A walking toy cat needs a part in its gear train that passes torque from a wheel to the next gear at 4:1, and lets the wheel slip at about 75 mN m when a child holds the toy. Measured along its axis from the middle of the driven gear (PA6, 40 teeth, module 0.7, shift -0.3, 5 mm wide, 17.4 mm away), the wheel lies from 5.4 to 8.4 mm; it has a 5.5 mm bore and, on its lower face, 12 trapezoid teeth 0.8 mm high between radii 4.2 and 6.2 mm, 1.5 mm wide at the root and 0.6 at the tip. A 5 N spring, which gains 1.3 N per mm, presses it down from an M5 washer whose underside is at 13.2 mm, held by a 4 mm DIN 6799 clip; all of it turns at 216 rpm on a fixed 2 mm steel pin between bosses at -3.2 and 16.0 mm, and 100,000 are needed a year.

The part has to be a pinion, half a clutch and a spindle at once, so I mould it in one piece. Acetal runs well on the steel pin and against the PA6 gear.

- **Pinion:** 10 teeth of module 0.7, shifted out by 0.3. It is 6 mm wide, so it overlaps the driven gear by 0.5 mm at each side.
- **Clutch face:** a 13 mm flange carries 12 teeth that match the wheel's. Their flanks rise 0.8 mm in 0.45, about 61 degrees. The teeth have parallel sides, so they touch only at their inner ends, 4.2 mm from the axis. With a friction of 0.2, the wheel starts to climb at 5 N x tan(61 + 11 degrees) x 4.2 mm = 65 mN m. It slips only once it has risen 0.8 mm, where the spring presses with 6 N and the torque is 6 N x tan(72 degrees) x 4.2 mm = 78 mN m, 4% over the 75 wanted.
- **Shank:** 5.3 mm at the flange, with 0.6 degrees of draft, so wheel and washer slide on from the thin end.
- **Clip groove:** 4 mm across and 0.85 wide for the 0.7 mm clip. It leaves 0.95 mm of wall round the 2.1 mm bore.

The mould parts at the flange, and two slides form the groove.

The part in build123d (millimetres):

```python
"""Clutch pinion."""

import math
from build123d import *

def sin(degrees):
    return math.sin(math.radians(degrees))


def cos(degrees):
    return math.cos(math.radians(degrees))


def toward(point, length, degrees):
    """The point that lies a length from another, at an angle."""
    return point[0] + length * cos(degrees), point[1] + length * sin(degrees)


DRAFT = 0.6
LEAD = 0.3  # chamfers that lead pins and spigots in
CLUTCH_WASHER = (5.3, 10, 1)  # ISO 7089 M5
CLIP = (4, 9, 0.7)  # DIN 6799 4: groove, outside, thickness
LAST_MODULE = 0.7  # the last stage bears the clutch's torque
PINION = 10
GEAR_SHIFT = 0.3
BACKLASH = 0.1  # of each gear, in modules
PIN = (2, 32, 2.1)  # ISO 2338 2x32, and the bores that run on it
LAST_PINION_Z = (-3, 3)
CLUTCH_Z = (4.6, 5.4, 8.4, 13.2, 15.8)  # driving face, wheel, spring, washer, end
CLIP_Z = CLUTCH_Z[3] + CLUTCH_WASHER[2]
CLIP_GROOVE = (CLIP_Z - 0.15, CLIP_Z + CLIP[2])
CLUTCH_TEETH = (12, 4.2, 6.2, 1.5, 0.6)  # number, from and to radius, width at root and tip
CLUTCH_SHANK = 5.3


def post(at, d, z0, z1, draft=DRAFT, mode=Mode.ADD, lead=0.0):
    """A round boss or hole, d across at z0, that narrows toward z1. lead: a chamfer at the boss's tip, or at the hole's mouth."""
    height = abs(z1 - z0)
    radius = lambda h: d / 2 - h * math.tan(math.radians(draft))
    flank = [(radius(0), 0), (radius(height), height)]
    if lead and mode == Mode.ADD:
        flank[1:] = [(radius(height - lead), height - lead), (radius(height) - lead, height)]
    elif lead:
        flank[:1] = [(radius(0) + lead, 0), (radius(lead), lead)]
    turned([(0, 0), *flank, (0, height)], Plane((*at, z0), x_dir=(1, 0, 0), z_dir=(0, z0 - z1, 0)), mode)


def pad(sketch, z0, z1, draft=DRAFT, mode=Mode.ADD):
    """A boss or pocket with the sketch's outline at z0, that narrows toward z1."""
    for face in sketch.faces():
        face = face.moved(Pos(0, 0, z0))
        extrude(face if face.normal_at().Z * (z1 - z0) > 0 else -face, amount=abs(z1 - z0), taper=draft, mode=mode)


def turned(profile, plane=Plane.XZ, mode=Mode.ADD):
    """A body of revolution through (radius, height) points, about the plane's y axis."""
    section = Face(Wire.make_polygon([plane.from_local_coords((r, h)) for r, h in profile]))
    revolve(section, Axis(plane.origin, plane.y_dir), mode=mode)


O = (0, 0)


def teeth(module, count):
    """Involute teeth of 20 degrees, one of them on +x. Pinions are shifted out, their wheels in."""
    shift = GEAR_SHIFT if count == PINION else -GEAR_SHIFT
    pitch = module * count / 2
    base, tip, root = pitch * cos(20), pitch + module * (0.9 + shift), pitch - module * (1.2 - shift)
    involute = lambda r: math.tan(a := math.acos(min(base / r, 1))) - a
    half = lambda r: math.degrees((math.pi / 2 + 2 * shift * math.tan(math.radians(20)) - BACKLASH) / count + involute(pitch) - involute(r))
    start = max(base, root)
    flank = (start, start + (tip - start) * 0.4, tip)
    edges = []
    for k in range(count):
        point = lambda r, way, tooth=k: toward(O, r, 360 * tooth / count + way * half(r))
        edges += [Edge.make_three_point_arc(*(point(r, -1) for r in flank)), Edge.make_line(point(tip, -1), point(tip, 1)),
                  Edge.make_three_point_arc(*(point(r, 1) for r in flank[::-1]))]
        gap = [point(start, 1), point(root, 1), point(root, -1, k + 1), point(start, -1, k + 1)]
        edges += [Edge.make_line(a, b) for a, b in zip(gap, gap[1:]) if math.dist(a, b) > 1e-6]
    return Face(Wire(edges))


def face_teeth(profile, count, inner, outer, phase=0, mode=Mode.ADD):
    """Radial teeth on a face, from their (sideways, z) profile."""
    tooth = Solid.extrude(Face(Wire.make_polygon([(inner, y, z) for y, z in profile])), (outer - inner, 0, 0))
    add([tooth.rotate(Axis.Z, 360 * (k + phase) / count) for k in range(count)], mode=mode)


def clutch_teeth(root, tip, phase):
    count, inner, outer, wide, narrow = CLUTCH_TEETH
    face_teeth([(-wide / 2, root), (wide / 2, root), (narrow / 2, tip), (-narrow / 2, tip)], count, inner, outer, phase)


with BuildPart() as part:
    pad(teeth(LAST_MODULE, PINION), *LAST_PINION_Z, 0)
    post(O, 2 * CLUTCH_TEETH[2] + 0.6, LAST_PINION_Z[1], CLUTCH_Z[0], 0)
    clutch_teeth(CLUTCH_Z[0], CLUTCH_Z[1], 0)
    post(O, CLUTCH_SHANK, CLUTCH_Z[0], CLUTCH_Z[4], lead=LEAD)
    turned([(r, z) for r, zs in ((CLIP[0] / 2, CLIP_GROOVE), (CLUTCH_SHANK, CLIP_GROOVE[::-1])) for z in zs], mode=Mode.SUBTRACT)
    post(O, PIN[2], LAST_PINION_Z[0], CLUTCH_Z[4], 0, Mode.SUBTRACT, LEAD)

result = part.part
```
